The moving end of a drag chain has to be held beside a lift carriage. I measure from the shoulder's axis at the top of the carriage's shelf: left, back toward the column, and down.

The carriage's side plate ends 148 mm left. It has M8 threads 44 mm down, at 108 and 143 mm back. The chain is 64 mm wide and 36 mm thick. Its middle is 230 mm left, and its front face lies 42 mm back. Two M5 screws hold it, 18 mm to each side of its middle, 181 mm down.

The bracket also carries a conduit clip (M5 at 215 left, 45 down), an earth lug (M5 at 180 left, 150 down) and, on its front, an air manifold (M4 at 180 and 244 left, 97 down). A fixed cover begins 165 mm back. Chain and cables pull with up to 100 N, shaking constantly. 100 a year.

A bent sheet reaches from the side plate round to the front of the chain without any welding. It is 5 mm S235, laser-cut and bent twice with a 6 mm inner radius. Five millimetres gives six turns of M5, so chain, clip, earth and manifold screw straight into the sheet with no loose nuts.

The leg lies on the side plate and ends 157 mm back, 8 mm short of the cover. The web stands in front of the chain with its rear face at 42 mm. Beyond the chain a wing turns back to 97 mm. It stiffens the free edge against shaking and guards the chain's side. It stops short of the M8 screws at 108 mm, so a straight driver still reaches them.

The bracket is 225 mm high, from 30 to 255 mm down, to take all the fixings. The lower rear corners of leg and wing are cut off at a slant, where nothing is fastened.

The model, in CadQuery:

```python
"""Chain bracket."""

import cadquery as cq

CLEAR = {3: 3.4, 4: 4.5, 5: 5.5, 6: 6.6, 8: 9, 10: 11, 12: 13.5, 14: 15.5, 20: 22}


def grid(first, second):
    return [(u, v) for u in first for v in second]


def both(*sizes):
    return [side * size for size in sizes for side in (-1, 1)]


SHOULDER_OUT = 280
TUBE = 300
FACE = TUBE / 2
SHOULDER_Y, SHELF_Z = -FACE - SHOULDER_OUT, 1590
CHEEK_X = 148
CHAIN_X = -230
CHAIN_T = 36
CHAIN_FRONT = -370
CHAIN_MOVING_Z = 1409
CHAIN_BOLTS = 36
BRACKET_T, BRACKET_R, BRACKET_X, BRACKET_FOOT, BRACKET_TOP, BRACKET_LEG, BRACKET_WING = 5, 6, -282, -255, -30, 115, 55
BRACKET_Y = CHAIN_FRONT - CHAIN_T / 2 - SHOULDER_Y  # the face that the chain lies on
BRACKET_SCREWS = grid([BRACKET_Y + 66, BRACKET_Y + 101], [-44])  # behind the wing, where a straight driver reaches them
AIR_BLOCK_X, AIR_BLOCK_Z, AIR_BLOCK_BOLTS = -212, -97, 64
BRACKET_CLIP_AT, BRACKET_EARTH_AT = (-215, -45), (-180, -150)

BRACKET_CHAIN_SCREWS = grid([CHAIN_X + u for u in both(CHAIN_BOLTS / 2)], [CHAIN_MOVING_Z - SHELF_Z])
AIR_BLOCK_SCREWS = grid([AIR_BLOCK_X + u for u in both(AIR_BLOCK_BOLTS / 2)], [AIR_BLOCK_Z])

section = [
    (-CHEEK_X, BRACKET_Y + BRACKET_LEG),
    (-CHEEK_X, BRACKET_Y - BRACKET_T),
    (BRACKET_X, BRACKET_Y - BRACKET_T),
    (BRACKET_X, BRACKET_Y + BRACKET_WING),
    (BRACKET_X + BRACKET_T, BRACKET_Y + BRACKET_WING),
    (BRACKET_X + BRACKET_T, BRACKET_Y),
    (-CHEEK_X - BRACKET_T, BRACKET_Y),
    (-CHEEK_X - BRACKET_T, BRACKET_Y + BRACKET_LEG),
]
taper = [(BRACKET_Y + 22, BRACKET_FOOT), (BRACKET_Y + BRACKET_LEG, BRACKET_FOOT), (BRACKET_Y + BRACKET_LEG, BRACKET_TOP - 40)]

# the bent sheet: inner bends, then outer bends
bracket = (
    cq.Workplane("XY", origin=(0, 0, BRACKET_FOOT))
    .polyline(section)
    .close()
    .extrude(BRACKET_TOP - BRACKET_FOOT)
    .edges("|Z and <<Y[-2]")
    .fillet(BRACKET_R)
    .edges("|Z and <Y")
    .fillet(BRACKET_R + BRACKET_T)
)
bracket = bracket.cut(cq.Workplane("YZ").polyline(taper).close().extrude(BRACKET_X))

leg = cq.Workplane("YZ", origin=(-CHEEK_X, 0, 0))
web = cq.Workplane("XZ", origin=(0, BRACKET_Y, 0))
bracket = (
    bracket
    .cut(leg.pushPoints(BRACKET_SCREWS).circle(CLEAR[8] / 2).extrude(-BRACKET_T))
    .cut(web.pushPoints(BRACKET_CHAIN_SCREWS + [BRACKET_CLIP_AT, BRACKET_EARTH_AT]).circle(5 / 2).extrude(BRACKET_T))
    .cut(web.pushPoints(AIR_BLOCK_SCREWS).circle(4 / 2).extrude(BRACKET_T))
)

result = bracket
```
